Each track wheel of an underwater crawler turns on ball bearings on a fixed axle. A sleeve at each end fills the space from bearing to side plate and carries the standing half of a face seal. Distances run along the axle from the wheel's middle.

- Axle: 19.99 mm diameter.
- The bearing's inner ring ends at 45 mm and must keep 0.2 to 0.4 mm of end float.
- The seal's standing ring has a 27 mm bore, grips by its rubber and sits from 51 to 57 mm. It needs a stop behind it.
- The wheel ends at 57 mm, with a 46 mm bore round the seal.
- The side plate's face is at 75 mm.
- On idler axles, an M10 tensioning screw presses square on the sleeve at 64 mm with up to 3.9 kN.
- Water at 10 m depth must not creep along the axle.
- 640 a year.

Every surface here is round and on one axis, so the sleeve is turned, bored and parted off from stainless 304 bar in one run.

It starts at 45.3 mm, which leaves the bearing ring 0.3 mm of float, and ends at 75 mm against the plate. The first part is 27 mm across for the seal ring. At 57 mm it steps up to 34 mm: the step backs the ring, and it is well short of the wheel's 46 mm bore, so the two cannot rub where the wheel ends.

The larger diameter also puts 7 mm of wall under the tensioning screw, whose tip covers 59 to 69 mm and so lies wholly on it. The bore is 20.05 mm. That leaves 0.06 mm on the axle for retaining compound, which fixes the sleeve and closes the path for water. Chamfers of 0.5 mm at the seal end ease the rubber on.

The part in build123d (millimetres):

```python
"""Axle sleeve. Carries the fixed ring of a wheel's face seal; z is measured from the wheel's middle."""

from build123d import *

PLATE = 6
INNER_X = 144
OUTER_X = 300
TRACK_GAP = OUTER_X - INNER_X - PLATE
TREAD_W = 90
WHEEL_W = 114
AXLE_D = 20
SLEEVE_D, WHEEL_FLOAT = 34, 0.3  # the bearings are not clamped: each sleeve stops so far short of its own
WHEEL_SEAL = (27, 46, 6)


def section(*corners):
    """The half section of a round piece from (diameter, z); a corner (diameter, z, c) is chamfered."""
    points, cut = [Vector(c[0] / 2, 0, c[1]) for c in corners], []
    for k, (point, corner) in enumerate(zip(points, corners)):
        beside = (points[k - 1], points[(k + 1) % len(points)])
        cut += [point + (other - point).normalized() * corner[2] for other in beside] if len(corner) == 3 else [point]
    return Face(Wire.make_polygon(cut))


bore, start, end = AXLE_D + 0.05, TREAD_W / 2 + WHEEL_FLOAT, TRACK_GAP / 2
with BuildPart() as sleeve:
    revolve(section((bore, start, 0.5), (WHEEL_SEAL[0], start, 0.5), (WHEEL_SEAL[0], WHEEL_W / 2), (SLEEVE_D, WHEEL_W / 2), (SLEEVE_D, end, 0.5), (bore, end)), Axis.Z)

result = sleeve.part
```
